Guests shouldn't play with a serving robot's main switch, so it sits behind a small cover that staff take off by hand, without tools, several times a day. The cover lies on a cone-shaped skin, 3 mm thick and about 210 mm from the robot's centre line at this height. The skin has an opening of about 65 × 69 mm, which widens outward by 1° a side; carried in to 170 mm behind the centre line, it would measure 64 × 68 mm with 25 mm corners. Measured rearward from the centre line, the switch is mounted in a 70 mm wide steel bracket whose rear face is at 180 mm. Its bezel is 25 mm across and lies in the middle of the opening. The bracket's screw slots let it be set by 1.5 mm forward or rearward, so that it can be brought up to the cover. The cover must not rattle while driving or shift sideways when brushed. 2,000 are needed yearly.

The steel bracket behind the opening is the catch: two 6 × 3 mm magnets hold the cover to it, with no latch to break. They sit in the ends of two 9 mm posts, which reach in to the bracket's face. At 23 mm to each side the posts clear the switch's bezel and still pass through the opening.

The cover is an ABS moulding, drawn outward. Its skin is 2.5 mm thick, follows the cone and measures 82 × 86 mm, so it laps the opening by at least 8 mm all round. A lip on the back enters the opening with 0.4 mm of play on each side. It takes the sideways knocks, and the magnets only pull.

To open it, a fingernail goes into a 24 mm wide notch under the top edge. The outer edges are rounded to 0.6 mm. There is also a shallow dimple near the top.

CAD program (CadQuery, mm):

```python
"""Switch cover."""

import math
import cadquery as cq

WALL = 3
BOND = 0.1  # gap between the cover's back and the cone
CONE = ((159, 500), -82, ((285, -15), (6000, -1), (280, 19)))
HATCH_Z, HATCH = 358, (82, 86, 34)
DIMPLE_Z, DIMPLE = HATCH_Z + 27, (18, 9, 4.4)

SWITCH_Y = 180
MAGNET_X = 23


def back(y, z=0):
    """The workplane at y that faces the back: x across, y down."""
    return cq.Workplane(cq.Plane(origin=(0, y, z), xDir=(1, 0, 0), normal=(0, 1, 0)))


def pad(z, size, grow=0, draft=0):
    """A rounded rectangle (width, height, corner) drawn out towards the back."""
    outline = (
        cq.Sketch()
        .rect(size[0] + 2 * grow, size[1] + 2 * grow)
        .vertices()
        .fillet(size[2] + grow)
    )
    return back(170, z).placeSketch(outline).extrude(100, taper=draft)


def right(heading):
    """The direction to the right of a heading."""
    angle = math.radians(heading)
    return cq.Vector(math.sin(angle), -math.cos(angle))


def cone(inset=0):
    """The solid that a chain of tangent arcs, moved to its right, sweeps about the upright axis."""
    start, heading, bends = CONE
    at = cq.Vector(*start) + right(heading) * inset
    outline = cq.Workplane("XZ").moveTo(0, at.y).lineTo(at.x, at.y)
    for size, turn in bends:
        reach = math.copysign(size, turn) - inset
        centre = at + right(heading) * reach
        middle = centre - right(heading - turn / 2) * reach
        heading -= turn
        at = centre - right(heading) * reach
        outline = outline.threePointArc((middle.x, middle.y), (at.x, at.y))
    return outline.lineTo(0, at.y).close().revolve(360, (0, 0, 0), (0, 1, 0))


cover = pad(HATCH_Z, HATCH).intersect(cone(-2.6))

# the rim of the front face, without the seam that crosses it
cover = (
    cover.edges("not(|Y or <Y)")
    .filter(lambda edge: abs(edge.Center().x) > 1 or abs(edge.Center().z - HATCH_Z) > 40)
    .fillet(0.6)
)

cover = cover.cut(pad(DIMPLE_Z, DIMPLE).cut(cone(-1.7)))
cover = cover.cut(cone(-BOND))
cover = cover.cut(pad(HATCH_Z + HATCH[1] / 2, (24, 8, 3)).intersect(cone(-1.2)))  # nail notch

# magnet posts
magnets = back(SWITCH_Y, HATCH_Z).pushPoints([(-MAGNET_X, 0), (MAGNET_X, 0)])
cover = (
    cover.union(magnets.circle(9 / 2).extrude(40, taper=-0.6).intersect(cone(-1.5)))
    .cut(magnets.circle(6.1 / 2).extrude(3))
    .cut(magnets.circle(5.2 / 2).extrude(25, taper=0.6))
)

# locating lip
lip = (
    pad(HATCH_Z, HATCH, -9.4, -1)
    .cut(pad(HATCH_Z, HATCH, -9.8, 1))
    .intersect(cone(-1.5))
    .cut(cone(WALL))
)
cover = cover.union(lip)

result = cover
```
